- Holds the top of a drone's landing leg under the body.
- Above: a flat plate, 2.4 mm thick, with holes for M2.5 screws on 18 mm (across the aircraft) by 40 mm. The leg's axis meets the plate's underside at the middle of that pattern, where an 18 mm hole lets leads pass between leg and body; the socket must leave them a way through.
- Leg: carbon tube, 16 ±0.05 mm outside and 14 mm inside, splayed outward by 21.5° from upright. It must not be drilled.
- A hard landing pushes up with 86 N at the foot, 117 mm outboard of the pattern's middle.
- The leg must come out downward with a hand tool, while the socket stays on the plate. A new leg must stop at the same height.
- 1,000 a year; outdoor use.

The foot twists the socket with 86 x 0.117 = 10 N·m. A flat flange, 3 mm thick and 46 mm wide, spreads that over the thin plate. Tipping about the flange's outboard edge, 21 mm from the inboard screws, the load pulls them with 86 x 105/21.4/2 = 210 N each, which M2.5 takes easily.

The leg is held by friction. It enters a 16.1 mm bore by 16 mm and stops on a shoulder, which sets its height. A 1 mm slit runs right through collar, block and flange; if it ended short, the upper part of the bore couldn't close. It lies inboard, since a landing presses the tube outboard at the collar's mouth. One M2.5 pinch screw in a lug near the mouth draws it shut.

The socket is milled from 6061-T6: collar and bore along the leg's axis, the flange tilted by 21.5° from square to it. The collar is 21 mm across, which leaves 2.4 mm of wall.

CAD program (build123d, mm):

```python
"""Leg socket. A squat block on a flat flange. It is slit from end to end on the inboard side, away from where a landing presses the tube."""

from math import cos, radians
from build123d import *

BOTTOM_Z = 311  # floor to the bottom plate's upper face
LEG_SPLAY = 21.5
SIDES = (-1, 1)
M25 = 2.5
M25_CLEAR = 2.7
LEAD_IN = 0.3
BOTTOM_T = 2.4
TUBE_WALL = 1
LEG_D = 16
LEG_L = 303
SOCKET_D, SOCKET_L, SOCKET_BLOCK_L, SOCKET_FILLET = 21, 20, 8, 3.2  # lengths along the leg, from the bottom plate
SOCKET_BORE = 16.1  # takes a stock tube of 16 +-0.05
FLANGE_X, FLANGE_W, FLANGE_T, FLANGE_CORNER_R = (-14.5, 11.5), 46, 3, 3
SOCKET_SCREW_GRID = (18, 40)
LUG_W, PINCH_X, PINCH_Z, PINCH_SEAT_D = 9, -11.5, -15.5, 6
SLIT_W = 1  # right through collar, block and flange
TEE_SEAT_Z = 12
FOAM_D = 24
GEAR_HEIGHT = BOTTOM_Z - BOTTOM_T
SKID_Z = FOAM_D / 2
LEG_SPAN = (GEAR_HEIGHT - SKID_Z) / cos(radians(LEG_SPLAY))
SOCKET_SEAT_Z = TEE_SEAT_Z + LEG_L - LEG_SPAN
UP = (Align.CENTER, Align.CENTER, Align.MIN)
DOWN = (Align.CENTER, Align.CENTER, Align.MAX)


def grid(x_pitch, y_pitch):
    return [(i * x_pitch / 2, j * y_pitch / 2) for i in SIDES for j in SIDES]


def socket_seat():
    """The face of a leg socket that lies against the bottom plate; the leg runs down the socket's z."""
    return Plane.XY.rotated((0, LEG_SPLAY, 0))


def flange_section():
    """A leg socket's flange, seen along the leg."""
    with BuildSketch() as section, Locations((sum(FLANGE_X) / 2, 0)):
        RectangleRounded(FLANGE_X[1] - FLANGE_X[0], FLANGE_W, FLANGE_CORNER_R)
    return section.sketch


def collar_section():
    """A leg socket's collar with its pinch lug, seen along the leg."""
    with BuildSketch() as section:
        Circle(SOCKET_D / 2)
        Rectangle(-FLANGE_X[0], LUG_W, align=(Align.MAX, Align.CENTER))
        fillet([v for v in section.vertices() if FLANGE_X[0] < v.X < 0], SOCKET_FILLET)
    return section.sketch


with BuildPart() as socket:
    extrude(Pos(0, 0, -SOCKET_BLOCK_L) * flange_section(), amount=2 * SOCKET_BLOCK_L)
    split(bisect_by=socket_seat(), keep=Keep.BOTTOM)
    with BuildSketch(socket_seat().offset(-FLANGE_T)), GridLocations(0, SOCKET_D + FLANGE_W, 1, 2):
        Rectangle(FLANGE_W, FLANGE_W)
    extrude(amount=-SOCKET_L, mode=Mode.SUBTRACT)
    extrude(Pos(0, 0, -SOCKET_L) * collar_section(), amount=SOCKET_L - SOCKET_BLOCK_L, dir=(0, 0, 1))
    with Locations(Pos(0, 0, -SOCKET_L) * Rot(180, 0, 0)):
        CounterSinkHole(SOCKET_BORE / 2, SOCKET_BORE / 2 + LEAD_IN, SOCKET_L + SOCKET_SEAT_Z, 90)
    Hole(LEG_D / 2 - TUBE_WALL)
    with Locations(socket_seat()), Locations(*grid(*SOCKET_SCREW_GRID)):
        Hole(M25 / 2)
    with BuildSketch(Plane.XZ):
        Rectangle(SOCKET_D, 2 * SOCKET_L, align=(Align.MAX, Align.CENTER))
    extrude(amount=SLIT_W / 2, both=True, mode=Mode.SUBTRACT)
    with Locations(Plane.XZ), Locations((PINCH_X, PINCH_Z)):
        Cylinder(M25_CLEAR / 2, LUG_W, align=UP, mode=Mode.SUBTRACT)
        Cylinder(M25 / 2, LUG_W, align=DOWN, mode=Mode.SUBTRACT)
        with Locations((0, 0, LUG_W / 2)):
            Cylinder(PINCH_SEAT_D / 2, LUG_W, align=UP, mode=Mode.SUBTRACT)

result = socket.part
```
